- Job: cover one satellite antenna on the tail of a survey drone, and let its signals through.
- Datum: the antenna's upright axis, with height 0 where it meets the shell's outer skin.
- Shell: a flat slope, 1.6 mm thick, that falls toward the tail at 53 degrees to the horizontal. It has an upright round hole, 46 mm across, on the axis.
- Antenna: 28 mm across, from -9 to +49 mm. It stands on the frame and must not be touched.
- A breather vent for a 4.2 mm hole, with a 7 mm flange, goes in at the top.
- A propeller's tips pass 68 mm from the axis.
- Outdoors, sun and light rain, -20 to 50 °C.
- 150 a year.

The cover must pass radio signals and sit on a steep slope, so it is a plastic cap with a slanted foot. At 150 a year I print it in resin, which needs no tool for the slant.

It is a 54 mm cylinder with 1.5 mm walls, closed 57 mm above the datum. That leaves 6 mm over the antenna and at least 7 mm around it.

The foot thickens inward to a ring about 4 mm wide in plan, for glue, with a 0.2 mm gap to the skin. A spigot 45.4 mm across drops into the 46 mm hole and centres the cover while the glue sets. It reaches 1.5 mm past the skin's inner face.

The vent's 4.2 mm hole is in the middle of the cap. The outside is painted white; the glued foot stays bare.

CAD program (FreeCAD, mm):

```python
"""Left tower: the antenna's cover, with a hole for the vent.

The origin is on the floor under the drone's middle, with x toward the tail and z up.
The antenna's axis stands at x = 184, y = -44.5; the brief's height 0 is at z = 325.1.
"""

import FreeCAD as App
import Part
from FreeCAD import Vector
from math import cos, radians, sin, sqrt, tan

WHEELBASE = 1200
MOTOR_XY = WHEELBASE / 2 / sqrt(2)
ARM_ANGLE = 52.5  # from the long axis
WALL = 1.6
CREASE_Z = 288
LEVELS = [(CREASE_Z, 211.7, -32.7, 32.7, 64), (376, 146, 6, 30, 40)]  # height, half length, knob side, hinge side, end blend
RAMP_S, RAMP_Z, RAMP_EDGE = -262, 287, 5  # the shoulder's back starts level here
RAMP = [(710, 7.5), (175, 16.5), (57, 51), (195, 12.5)]  # and sweeps up to the deck: radius, angle
TOWER_X, TOWER_Y, TOWER_D, TOWER_Z, TOWER_WALL = 184, 44.5, 54, 382, 1.5
TOWER_HOLE = 46
GLUE_GAP = 0.2

# On the floor under the left tail motor; x runs outward along the arm.
arm = App.Placement(Vector(MOTOR_XY, -MOTOR_XY, 0), App.Rotation(Vector(0, 0, 1), -ARM_ANGLE))


def shoulder(z, half_length, knob_side, hinge_side, end_blend):
    """The body's plan at the left tail corner: the end blends into the shoulder."""
    c, s = cos(radians(ARM_ANGLE)), sin(radians(ARM_ANGLE))
    half_turn = radians(90 - ARM_ANGLE) / 2
    reach = end_blend * tan(half_turn)
    along = (half_length - MOTOR_XY + knob_side * s) / c
    corner = arm.multVec(Vector(along, -knob_side, z))
    blend_start = corner + Vector(0, reach, 0)
    blend_middle = blend_start + Vector(end_blend * (1 - cos(half_turn)), -end_blend * sin(half_turn), 0)
    blend_end = arm.multVec(Vector(along + reach, -knob_side, z))
    inner = arm.multVec(Vector((-MOTOR_XY - hinge_side * c) / s, -hinge_side, z))
    end = Vector(half_length, 0, z)
    tip_knob = arm.multVec(Vector(RAMP_S - 6, -knob_side, z))
    tip_hinge = arm.multVec(Vector(RAMP_S - 6, -hinge_side, z))
    return Part.Wire([
        Part.LineSegment(inner, end).toShape(),
        Part.LineSegment(end, blend_start).toShape(),
        Part.Arc(blend_start, blend_middle, blend_end).toShape(),
        Part.LineSegment(blend_end, tip_knob).toShape(),
        Part.LineSegment(tip_knob, tip_hinge).toShape(),
        Part.LineSegment(tip_hinge, inner).toShape(),
    ])


def make_hull():
    """The solid under the shell's skin, around the tower's foot."""
    below = 8  # carries the tail's slope on down past the tower's foot
    foot = [a + (a - b) * below / (LEVELS[1][0] - CREASE_Z) for a, b in zip(*LEVELS)]
    body = Part.makeLoft([shoulder(*foot), shoulder(*LEVELS[1])], True, True)

    start = Vector(RAMP_S + 12, -70, RAMP_Z)
    back = Vector(RAMP_S, -70, RAMP_Z)
    edges = [Part.LineSegment(start, back).toShape()]
    heading = 0
    for radius, angle in RAMP:
        a0 = radians(heading)
        middle, end = [
            back + Vector(-radius * (sin(a) - sin(a0)), 0, radius * (cos(a0) - cos(a)))
            for a in (radians(heading + angle / 2), radians(heading + angle))
        ]
        edges.append(Part.Arc(back, middle, end).toShape())
        back = end
        heading += angle
    top = Vector(RAMP_S + 12, -70, back.z)
    edges.append(Part.LineSegment(back, top).toShape())
    edges.append(Part.LineSegment(top, start).toShape())
    ramp = Part.Face(Part.Wire(edges)).extrude(Vector(0, 140, 0))
    ramp.Placement = arm
    body = body.cut(ramp)

    # the back's rising edges on the tail side
    to_arm = arm.inverse()
    backs = [f for f in body.Faces if isinstance(f.Surface, Part.Cylinder)]
    rising = [e for f in backs for e in f.Edges
              if abs(e.Vertexes[-1].Z - e.Vertexes[0].Z) > 0.01 and to_arm.multVec(e.CenterOfMass).y > -15]
    return body.makeFillet(RAMP_EDGE, rising)


side = -1

out = Vector(LEVELS[1][0] - LEVELS[0][0], 0, LEVELS[0][1] - LEVELS[1][1]).normalize()  # square to the tail's slope
hull = make_hull()
seat, collar, spigot_start, spigot_end = [hull.translated(out * d) for d in (GLUE_GAP, 3, 1.5, -WALL - 1.5)]
at = Vector(TOWER_X, side * TOWER_Y, CREASE_Z - 2)

tower = Part.makeCylinder(TOWER_D / 2, TOWER_Z - at.z, at)
tower = tower.makeFillet(1.5, [e for e in tower.Edges if abs(e.BoundBox.ZMin - TOWER_Z) < 0.01])
tower = tower.cut(Part.makeCylinder(TOWER_D / 2 - TOWER_WALL, TOWER_Z - TOWER_WALL - at.z, at).cut(collar))
tower = tower.cut(seat)

spigot = Part.makeCylinder(TOWER_HOLE / 2 - 0.3, 90, at).common(spigot_start).cut(spigot_end)
tower = tower.fuse(spigot)
tower = tower.cut(Part.makeCylinder(TOWER_HOLE / 2 - 0.3 - TOWER_WALL - (WALL - TOWER_WALL), TOWER_Z - TOWER_WALL - at.z, at)
                  if WALL < TOWER_WALL else
                  Part.makeCylinder(TOWER_HOLE / 2 - 0.3 - TOWER_WALL, TOWER_Z - TOWER_WALL - at.z, at))
tower = tower.cut(Part.makeCylinder(2.1, 6, Vector(at.x, at.y, TOWER_Z - 3)))

result = tower
Part.show(result)
```
